Please design the fixed nut and housing of a faucet stem, 50,000 a year, cheap, in drinking water at 8.6 bar with at most 0.25% lead. Heights are from the faucet body's face, on which it seats.

Body: 3/4-20 UNEF thread, below a recess 20 mm wide and 3 deep that takes a 17 x 1.8 O-ring. It is tightened to 20 N m with a 16 mm spanner.

Spindle, fitted from below, shown fully open: left-hand two-start thread, pitch 3, 30 degree form, crest 12.4, root 10.3, from +13.8 to +6.3. Piston 12.9 from +1.9, with a 2.5 mm O-ring on a 9.0 floor from +0.5 to -2.8. Then a cone, 30 degrees to the axis, from 12.9 at -7.1 to 14.7 at -8.6, which must stop here. It travels 4.3 down and thrusts with up to 3.4 kN.

The handle comes down to +12.4; its skirt clears 28 mm. The outside shows and must stay bright.

Everything here is round except the spanner's grip, so I turn it from brass C69300 bar, mill two flats 15.8 mm apart on an 18.5 mm head, and chrome plate it. C69300 meets the lead limit, cuts freely and resists dezincification. C260 would meet the limit too, but it is slow to turn and loses its zinc in drinking water.

The female thread runs from 10.6 to 12.7 mm, 0.15 mm clear of the spindle a side. Below it a 13.0 mm bore squeezes the 2.5 mm ring to 2.0, or 20%. The bore reaches 7.17 mm below the face. The ring's groove ends at 7.1 at full travel, so it stays inside. The mouth then opens at 30 degrees to 15.0 mm, which leads the ring in and stops the spindle's cone.

Outside, a 22.3 mm shoulder seats on the body. The undercut below it is 17.2 mm, which squeezes the outer ring 22% and leaves 2.1 mm of wall. Fitting torque pulls hardest there, so its corners have 1 mm radii. The top ends at +11.7, under the handle.

CAD program (FreeCAD, mm):

```python
"""Bonnet. z runs down from its top face; the faucet body's face is at z = 11.7."""

import math
import FreeCAD as App
import Part
from FreeCAD import Vector

EDGE = 0.2  # broken edges
BONNET_L = 20.6
HEAD_D, HEAD_L = 18.5, 5.1
HEAD_FACE_D, HEAD_CHAMFER, HEAD_BACK_CHAMFER = 15.2, 0.8, 0.6
FLATS = 15.8  # for a 5/8 in or 16 mm spanner
MARK_Z, MARK_R, MARK_DEPTH = 2.4, 0.5, 0.15  # ring groove round the head
NECK_D, NECK_CHAMFER = 15.2, 0.3
FLANGE_D, FLANGE_Z = 24.9, 8.4
SHOULDER_D, SHOULDER_Z, SHOULDER_R = 22.3, 9.8, 0.4
UNDERCUT_D, UNDERCUT_Z, UNDERCUT_R = 17.2, 11.7, 1.0  # fitted with 20 N m, its rounded wall first yields at about 30
MOUNT_D, MOUNT_PITCH, MOUNT_Z = 18.95, 1.27, 13.9  # 3/4-20 UNEF, class 2A once plated, into the faucet body
MOUNT_ROOT_D, MOUNT_TIP, MOUNT_ANGLE, MOUNT_CHAMFER = 17.55, 0.3, 60, 0.9
MOUNT_BACK_Z = MOUNT_Z + (MOUNT_D - UNDERCUT_D) / 2
MOUNT_GROOVE_Z = 12.7  # where its groove would pass the +x side
BORE_D, BORE_Z = 13.0, 9.5  # sealing bore
MOUTH_D, MOUTH_ANGLE = 15.0, 30  # its cone leads the O-ring in, and is the back seat that ends the opening
MOUTH_SLOPE = 2 * math.tan(math.radians(MOUTH_ANGLE))  # diameter per length
MOUTH_Z = BONNET_L - (MOUTH_D - BORE_D) / MOUTH_SLOPE
DRIVE_PITCH, STARTS, DRIVE_ANGLE = 3.0, 2, 30
LEAD = STARTS * DRIVE_PITCH
NUT_D, NUT_ROOT_D, NUT_TIP = 10.6, 12.7, 1.3  # female thread in the bonnet
NUT_L, NUT_CHAMFER = BORE_Z - (BORE_D - NUT_D) / 2, 1.1
STAND_OUT = 12.9  # height of the spindle's top end above the bonnet, fully open
GROOVE_Z = 12.1  # where a groove of the spindle's thread passes the +x side, measured down from the spindle's top end
NUT_GROOVE_Z = GROOVE_Z - STAND_OUT + DRIVE_PITCH / 2  # the same in the bonnet


def rim(body, d, z):
    """The circular edge of diameter d at height z."""
    return [
        e for e in body.Edges
        if isinstance(e.Curve, Part.Circle)
        and abs(2 * e.Curve.Radius - d) + abs(e.Curve.Center.z - z) < 0.001
    ]


def profile(points):
    """Face in the xz plane through the (x, z) points."""
    corners = [Vector(x, 0, z) for x, z in points]
    return Part.Face(Part.makePolygon(corners + corners[:1]))


def helical_grooves(floor_d, crest_d, tip, angle, lead, pitch, z_first, z_last):
    """A thread's grooves, one for each start, in whole turns; a negative lead is left-handed."""
    mouth_d = crest_d + (crest_d - floor_d) / 10
    mouth = tip + abs(mouth_d - floor_d) * math.tan(math.radians(angle / 2))
    section = profile([
        (floor_d / 2, -tip / 2), (mouth_d / 2, -mouth / 2), (mouth_d / 2, mouth / 2), (floor_d / 2, tip / 2),
    ]).OuterWire
    grooves = []
    for k in range(round(abs(lead) / pitch)):
        z = z_first + k * pitch
        turns = math.ceil((z_last - z) / abs(lead))
        helix = Part.Wire(Part.makeLongHelix(abs(lead), turns * abs(lead), floor_d / 2, 0, lead < 0))
        groove = helix.makePipeShell([section], True, True, 1)
        grooves.append(groove.translated(Vector(0, 0, z)))
    return grooves


grooves = helical_grooves(NUT_ROOT_D, NUT_D, NUT_TIP, DRIVE_ANGLE, -LEAD, DRIVE_PITCH, NUT_GROOVE_Z - 3 * DRIVE_PITCH, BORE_Z + DRIVE_PITCH / 2)
grooves += helical_grooves(MOUNT_ROOT_D, MOUNT_D, MOUNT_TIP, MOUNT_ANGLE, MOUNT_PITCH, MOUNT_PITCH, MOUNT_GROOVE_Z, BONNET_L + MOUNT_PITCH)

# head, neck, flange, shoulder, undercut, mounting thread and bores
bonnet = profile([
    (NUT_D / 2, 0), (HEAD_FACE_D / 2, 0), (HEAD_D / 2, HEAD_CHAMFER), (HEAD_D / 2, HEAD_L),
    (NECK_D / 2, HEAD_L), (NECK_D / 2, FLANGE_Z), (FLANGE_D / 2, FLANGE_Z), (FLANGE_D / 2, SHOULDER_Z),
    (SHOULDER_D / 2, SHOULDER_Z), (SHOULDER_D / 2, UNDERCUT_Z), (UNDERCUT_D / 2, UNDERCUT_Z),
    (UNDERCUT_D / 2, MOUNT_Z), (MOUNT_D / 2, MOUNT_BACK_Z), (MOUNT_D / 2, BONNET_L),
    (MOUTH_D / 2, BONNET_L), (BORE_D / 2, MOUTH_Z), (BORE_D / 2, BORE_Z), (NUT_D / 2, NUT_L),
]).revolve(Vector(0, 0, 0), Vector(0, 0, 1), 360)
mark = Part.makeTorus(HEAD_D / 2 + MARK_R - MARK_DEPTH, MARK_R, Vector(0, 0, MARK_Z))
bonnet = bonnet.cut(mark)

bonnet = bonnet.makeChamfer(HEAD_BACK_CHAMFER, rim(bonnet, HEAD_D, HEAD_L))
bonnet = bonnet.makeChamfer(NECK_CHAMFER, rim(bonnet, NECK_D, FLANGE_Z))
bonnet = bonnet.makeFillet(SHOULDER_R, rim(bonnet, SHOULDER_D, SHOULDER_Z))
bonnet = bonnet.makeFillet(UNDERCUT_R, rim(bonnet, UNDERCUT_D, UNDERCUT_Z) + rim(bonnet, UNDERCUT_D, MOUNT_Z))
bonnet = bonnet.makeChamfer(
    EDGE,
    rim(bonnet, FLANGE_D, FLANGE_Z)
    + rim(bonnet, FLANGE_D, SHOULDER_Z)
    + rim(bonnet, SHOULDER_D, UNDERCUT_Z),
)
bonnet = bonnet.makeChamfer(MOUNT_CHAMFER, rim(bonnet, MOUNT_D, BONNET_L))
bonnet = bonnet.makeChamfer(NUT_CHAMFER, rim(bonnet, NUT_D, 0))

# seam to the -x side, clear of the joints between the grooves' turns
bonnet = bonnet.rotated(Vector(0, 0, 0), Vector(0, 0, 1), 180)

# spanner flats
for x in (-FLATS / 2 - HEAD_D, FLATS / 2):
    bonnet = bonnet.cut(Part.makeBox(HEAD_D, HEAD_D, HEAD_L, Vector(x, -HEAD_D / 2, 0)))
for groove in grooves:
    bonnet = bonnet.cut(groove)

result = bonnet
Part.show(result)
```
